- Encloses the front and sides of a travelling gripper head above open sample cups.
- Datum: gripper axis at the head's lower edge. x right, y rearward, z up (mm).
- Back plate of the head: x −38.5 to 96.5, y 37 to 47, from z = 0 up past 261. It has M3 threads in both side edges at y = 42, z = 30, 130 and 230.
- Floor plate (z 1 to 9) and top plate (z 249 to 261) reach x −38.2 to 96.2 and forward to y = −63.2, with front corners cut at 45° by 14.
- The gripper and a cup enter from below; a motor and cables stand above.
- Nearest obstacles, at the ends of travel: a cabinet at y = 50, a guard at y = −81, the guard's rear strip at x = 101 from y = 45 back, a box at z = −5.5 and a boom at z = 273.
- The head moves at 250 mm/s and may meet a hand sideways with 125 N.
- Steam and acid vapour. It comes off for service from the front. 100 a year.

Service from the front suggests a single U-shaped shell that slides off forward. It is 1.5 mm 5052 aluminium, laser-cut, folded and powder coated: light on a moving head, and protected from the vapour.

The shell is 138 mm wide, 112 deep and 261 high. Its inside width of 135 matches the back plate, so the sides lie flat against that plate's edges. Three M3 screws a side go into the edges through 3.4 mm holes.

The front corners are bevelled by 15 mm, following the floor and top plates with 0.3 mm of clearance. If a side is pushed, it comes to rest on those plates. The bevels also leave no square corner to meet a hand, and their four folds stiffen the front.

Top and bottom stay open, because the plates close them where needed. The front lies 16 mm behind the guard at the end of travel. The sides end flush with the back plate, which leaves 3 mm to the cabinet and 3 mm to the guard's strip, so the screws have button heads, 1.65 mm high. The edges are broken by 0.25 mm before folding.

The model, in build123d:

```python
"""Head cover."""

import math
from collections import Counter
from build123d import *

REAR = (0, 1, 0)
RIGHT = (1, 0, 0)


def grid(first, second):
    return [(a, b) for a in first for b in second]


CLEAR = {3: 3.4, 4: 4.5, 5: 5.5, 6: 6.6, 10: 10.5, 16: 16.5, 22: 22.3}
SHEET = 1.5
EDGE_BREAK, HAND_WINDOW = 0.25, 60  # chamfer on the sheet's outline; openings with a rim up to HAND_WINDOW stay sharp
HEAD_H = 261
HEAD_X = (-40, 98)
HEAD_Y = (-65, 47)
HEAD_BEVEL = 15
SPINE_T = 10
SPINE_Y = HEAD_Y[1] - SPINE_T
HEAD_COVER_SPOTS = grid([SPINE_Y + SPINE_T / 2], (30, 130, 230))


def on(way, level, spots, datum=Location(), along=None):
    """Places on the face that looks toward way and lies at level; spots are (x, y), (x, z) or (y, z)."""
    k = [abs(v) for v in way].index(1)
    return [datum * Plane((*s[:k], level, *s[k:]), along or (REAR if k == 0 else RIGHT), way).location for s in spots]


def outline(points):
    """A closed sketch through corners (u, v), or (u, v, radius) where they are rounded."""
    corners = []
    for a, b, c in zip(points[-1:] + points[:-1], points, points[1:] + points[:1]):
        p, radius = Vector(*b[:2]), b[2] if len(b) > 2 else 0
        u, v = (Vector(*a[:2]) - p).normalized(), (Vector(*c[:2]) - p).normalized()
        half = math.acos(u.dot(v)) / 2
        reach = radius / math.tan(half)
        corners.append((p + u * reach, p + (u + v).normalized() * (radius / math.sin(half) - radius), p + v * reach) if radius else (p,))
    edges = []
    for this, following in zip(corners, corners[1:] + corners[:1]):
        edges += [Edge.make_three_point_arc(*this)] if len(this) == 3 else []
        edges += [Edge.make_line(this[-1], following[0])] if (this[-1] - following[0]).length > 1e-6 else []
    face = Face(Wire(edges))
    return face if face.normal_at().Z > 0 else -face


def folded(points, t):
    """The section of bent sheet: points run along one face, and the metal lies to their left."""
    line = [Vector(*p) for p in points]
    lefts = [Vector(0, 0, 1).cross(b - a).normalized() for a, b in zip(line, line[1:])]
    near, far = [], []
    for k, p in enumerate(line):
        a, b = lefts[max(k - 1, 0)], lefts[min(k, len(lefts) - 1)]
        q, turn = p + (a + b) * (t / (1 + a.dot(b))), a.cross(b).Z
        radii = (0, 0) if abs(turn) < 1e-9 else (2 * t, t) if turn > 0 else (t, 2 * t)
        near.append((p.X, p.Y, radii[0]))
        far.append((q.X, q.Y, radii[1]))
    return outline(near + far[::-1])


def break_edges(sheet, t, size, only=lambda edge: True):
    """Chamfers a sheet's outline and windows on both faces; openings with a rim up to HAND_WINDOW stay sharp, and so does any edge that "only" leaves out. Size 0 leaves it as the laser cuts it."""
    if size:
        bend = lambda face: face.geom_type == GeomType.CYLINDER and any(edge.length > 2 * t for edge in face.edges().filter_by(GeomType.LINE))
        skins = [face for face in sheet.faces() if bend(face) or 2 * face.area > t * sum(edge.length for edge in face.edges())]
        rims = Counter(edge for face in skins for wire in (face.outer_wire(), *(w for w in face.inner_wires() if w.length > HAND_WINDOW)) for edge in wire.edges())
        chamfer([edge for edge, count in rims.items() if count == 1 and only(edge)], size)


def holes(way, level, spots, d, depth):
    with Locations(*on(way, level, spots)):
        Cylinder(d / 2, depth, align=(Align.CENTER, Align.CENTER, Align.MAX), mode=Mode.SUBTRACT)


def head_section(inset, back):
    left, right, near, bevel = HEAD_X[0] + inset, HEAD_X[1] - inset, HEAD_Y[0] + inset, HEAD_BEVEL - inset * (2 - math.sqrt(2))
    return [(left, back), (left, near + bevel), (left + bevel, near), (right - bevel, near), (right, near + bevel), (right, back)]


edge_break = EDGE_BREAK

with BuildPart() as cover:
    extrude(folded(head_section(0, HEAD_Y[1]), SHEET), HEAD_H)
    holes(RIGHT, HEAD_X[1], HEAD_COVER_SPOTS, CLEAR[3], HEAD_X[1] - HEAD_X[0])
    break_edges(cover, SHEET, edge_break)

result = cover.part
```
